This is the upright guide of a measuring machine, 20 a year. A carriage climbs it on rollers, and a counterweight runs inside.

Take the foot's centre as datum. The column fills the 2327 mm between a foot plate and a top plate, each held by four M12 screws at ±72 mm both ways. Two 6 mm dowels locate the foot at (-58, -81) and (58, 81).

The rollers run on hard strips, 25 x 2.5 mm, two on each side at ±67.5 mm, with their faces 91 mm from the centre. A scale band, 30 x 2.5 mm, lies flush with them on the rear. The counterweight's soft wheels span 157.6 mm when free and want about 0.8 mm of squeeze a side.

On the rear, an M8 stop screws in at x = -11, z = 2279, and a 12 mm parking bar passes at x = 35, z = 2109. On the front, two keepers close the upper ends of the strips' seats, with M3 screws at x = ±44 and ±83.5, z = 2322. Two M6 button screws go in below them at x = ±48, z = 2310, and a 4 mm hole goes through the wall at x = -48, z = 163. The carriage brings 165 N m at up to 1837 mm. Mass limit: 65 kg.

The load is small, but any lean shows at the probe, so I want a large closed section within 65 kg. Steel of useful wall is too heavy. An aluminium extrusion of our own gives a tube 179 mm square with a 156 mm bore, which squeezes the wheels by 0.8 mm a side. It weighs about 57 kg.

With I = (179⁴ - 156⁴) / 12 = 36 million mm⁴, 165 N m at 1837 mm bends it by 0.11 mm, even with its top free.

The bore's corners are filled by 28 mm, and there the M12 threads are tapped 32 mm deep in both ends. The strips' seats are 1 mm deep, so the strips stand 1.5 mm proud at 91 mm. An extrusion isn't straight enough to guide rollers, so these seats and the band's are milled, and the ends are milled square to them. The parking hole is 13 mm for the 12 mm bar. Holes are drilled in a jig.

The part in CadQuery (millimetres):

```python
"""Column."""

import cadquery as cq

UP, DOWN, BACK, FRONT = (0, 0, 1), (0, 0, -1), (0, 1, 0), (0, -1, 0)
PITCHES = {3: 0.5, 6: 1, 8: 1.25, 12: 1.75}
Z_TRAVEL = (-823, 677)
OVERRUN = 12  # the axis's room to brake in, from a limit switch to its buffer
Z_RANGE = (Z_TRAVEL[0] - OVERRUN, Z_TRAVEL[1] + OVERRUN)
STRIP_T, STRIP_PROUD, SEAT_PLAY = 2.5, 1.5, 0.4
BAR_T = 30
BAR_PITCH = 22
SADDLE_Z = 500
SADDLE_H = 120
SADDLE_TOP = SADDLE_Z + SADDLE_H
BUFFER_H = 20
LONG_POST = 135
MIDDLE_POST = 55
HIGH_STOP_D = 22
COLUMN, COLUMN_STRIP_W, COLUMN_STRIP_AT, COLUMN_TOP = 91, 25, 67.5, 2972  # half its width over the strips
COLUMN_BORE, COLUMN_CORNER, COLUMN_PORT = 78, 28, 72
COLUMN_STRIP_Z, BAND_TOP = (650, 2962), 2870
KEEPER_SCREWS = (44, 83.5)
COLUMN_SCREWS, COLUMN_HOLE = ((-48, 2955), (48, 2955)), (-48, 808)
COLUMN_DOWELS = ((-58, -81), (58, 81))
FOOT_T = 25
COLUMN_FOOT = SADDLE_TOP + FOOT_T
BAND_W = 30
WEIGHT_L = 495
WEIGHT_CLEAR = 15  # it stops so far short of its buffer, and keeps the belt taut
WEIGHT_Z = COLUMN_FOOT + LONG_POST + BUFFER_H + WEIGHT_CLEAR + Z_RANGE[1]
PARKING, PARKING_HOLE = (35, WEIGHT_L - 80), 13  # a bar of 12 through the column parks the weight at the top while the belt is off
ARM_Z = 1805
CARRIAGE_Z = (-140, 314)


def square(size):
    return [(x, y) for x in (-size, size) for y in (-size, size)]


def level(points, z):
    return [(x, y, z) for x, y in points]


def sink(body, points, face, outline):
    tool = cq.Workplane("XZ").polyline([(d / 2, -z) for d, z in outline]).close().revolve(360, (0, 0), (0, 1)).val()
    for point in points:
        body = body.cut(tool.moved(cq.Plane(origin=point, normal=face).location))
    return body


def drilled(body, points, face, d, depth, blind=False):
    """Holes into the face that looks along face; a blind one ends in the drill's point."""
    point = [(0, depth + 0.3 * d)] if blind else [(0, depth)]
    return sink(body, points, face, [(0, 0), (d, 0), (d, depth), *point])


def tapped(body, points, face, size, depth, through=False):
    pitch = PITCHES[size]
    core = round(size - pitch, 1)
    pilot = depth + 2.5 * pitch
    end = [(0, depth)] if through else [(core, depth), (core, pilot), (0, pilot + 0.3 * core)]
    return sink(body, points, face, [(0, 0), (size, 0), (size, depth), *end])


COLUMN_L = COLUMN_TOP - COLUMN_FOOT
UPPER_STOP = (-BAR_PITCH / 2, COLUMN - STRIP_PROUD, ARM_Z + Z_RANGE[1] + CARRIAGE_Z[1] + BAR_T + MIDDLE_POST + BUFFER_H + HIGH_STOP_D / 2)
BAND_SEAT_TOP = BAND_TOP + 9 - COLUMN_FOOT
KEEPER_H = COLUMN_TOP - COLUMN_STRIP_Z[1]

face = COLUMN - STRIP_PROUD
groove = STRIP_T - STRIP_PROUD
groove_w = COLUMN_STRIP_W + SEAT_PLAY
bore, flat = COLUMN_BORE, COLUMN_BORE - COLUMN_CORNER

# An extruded square tube with two grooves a side and filled corners for the screws.
column = (
    cq.Workplane("XY")
    .rect(2 * face, 2 * face)
    .extrude(COLUMN_L)
    .edges("|Z")
    .chamfer(3)
)
column = (
    column.cut(
        cq.Workplane("XY")
        .polyline([(bore, -flat), (bore, flat), (flat, bore), (-flat, bore),
                   (-bore, flat), (-bore, -flat), (-flat, -bore), (flat, -bore)])
        .close()
        .extrude(COLUMN_L)
    )
    .cut(cq.Workplane("XY").rarray(2 * face, 2 * COLUMN_STRIP_AT, 2, 2).rect(2 * groove, groove_w).extrude(COLUMN_L))
    .cut(cq.Workplane("XY").rarray(2 * COLUMN_STRIP_AT, 2 * face, 2, 2).rect(groove_w, 2 * groove).extrude(COLUMN_L))
)

column = tapped(column, level(square(COLUMN_PORT), 0), DOWN, 12, 32)
column = tapped(column, level(square(COLUMN_PORT), COLUMN_L), UP, 12, 32)
column = drilled(column, level(COLUMN_DOWELS, 0), DOWN, 6, 13, blind=True)  # for ISO 2338 dowels

band_seat = (
    cq.Workplane("XY")
    .box(BAND_W + SEAT_PLAY, STRIP_T, BAND_SEAT_TOP + 20, centered=(True, False, False))
    .edges("|Y")
    .fillet(8)
    .translate((0, COLUMN - STRIP_T, -20))
)
column = column.cut(band_seat)

column = tapped(column, [(side * x, -face, COLUMN_L - KEEPER_H / 2) for side in (-1, 1) for x in KEEPER_SCREWS], FRONT, 3, 8)
column = tapped(column, [(x, -face, z - COLUMN_FOOT) for x, z in COLUMN_SCREWS], FRONT, 6, face - COLUMN_BORE + 1.5, through=True)
column = drilled(column, [(COLUMN_HOLE[0], -face, COLUMN_HOLE[1] - COLUMN_FOOT)], FRONT, 4, face - COLUMN_BORE + 0.5)
column = tapped(column, [(UPPER_STOP[0], UPPER_STOP[1], UPPER_STOP[2] - COLUMN_FOOT)], BACK, 8, face - COLUMN_BORE, through=True)
column = drilled(column, [(PARKING[0], face, WEIGHT_Z - Z_RANGE[0] + PARKING[1] - COLUMN_FOOT)], BACK, PARKING_HOLE, face - COLUMN_BORE)

result = column
```
